- Floor plate of a bench rig. It carries two hollow pedestals and holds them at their spacing.
- Datum: the plate's middle, x across, y in depth.
- Each pedestal stands on four tenons, 30 × 12 mm in section and 12 mm long. Centres at x = ±214, y = ±83.5 (long side along x), and at x = ±130 and ±250, y = 0 (long side along y).
- The pedestals cover x = ±100 to ±280 and y = ±90.
- A lead is taped down behind them, up to y = 123.
- The table has M6 holes on a 25 mm grid; screws go in from above.
- The loaded rig weighs 100 N. Unbolted, it must stand a 20 N push, fore or aft, 664 mm up.
- Room: 700 × 400 mm. Dry, indoors.
- Five a year.

The push sets the depth. Tipping at 20 N needs 20 × 664 / 100 = 133 mm from the middle to the edge. I take 180 mm, which holds to 27 N and stays inside the 400 mm limit. The width of 600 mm leaves 20 mm outside each pedestal.

Birch plywood, 12 mm, is as thick as the tenons are long, so they end flush with the underside. The outline and eight slots are laser-cut in one go, so the pedestals' spacing comes from the cut and not from a jig. The slots have 0.4 mm of play for glue.

The four 6.6 mm holes lie at 550 × 300 mm, 22 by 12 steps of the table's grid. They are 60 mm clear of the pedestals in depth, so a driver reaches them straight from above. The plate is painted.

The part in CadQuery (millimetres):

```python
"""Base. The floor of both pedestals; its origin lies midway between them."""

import cadquery as cq

PLY_T = 12
CARD_T = 0.5
PLAY = 0.4  # in plywood joints
BASE = (600, 360, 20)  # length, depth, corner
BASE_BOLTS = (550, 300, 6.6)  # for M6 screws on an optical table's 25 mm grid
PEDESTAL_X = 100  # from the middle of the rig to the nose
PEDESTAL_W = 180
PEDESTAL_D = 180
NOSE_R = 60
HEEL_R = 12
BOARD_TENON = 30
BOARD_X = (PEDESTAL_W + NOSE_R - HEEL_R) / 2
CROSS_BOARD_X = (30, 150)
BOARD_Y = (PEDESTAL_D - PLY_T) / 2 - CARD_T

result = (
    cq.Workplane("XY")
    .box(BASE[0], BASE[1], PLY_T, centered=(True, True, False))
    .edges("|Z")
    .fillet(BASE[2])
    .faces(">Z")
    .workplane()
    .rarray(2 * (PEDESTAL_X + BOARD_X), 2 * BOARD_Y, 2, 2)
    .rect(BOARD_TENON + PLAY, PLY_T + PLAY)
    .cutThruAll()
    .faces(">Z")
    .workplane()
    .pushPoints([(way * (PEDESTAL_X + x), 0) for way in (-1, 1) for x in CROSS_BOARD_X])
    .rect(PLY_T + PLAY, BOARD_TENON + PLAY)
    .cutThruAll()
    .faces(">Z")
    .workplane()
    .rarray(*BASE_BOLTS[:2], 2, 2)
    .hole(BASE_BOLTS[2])
)
```
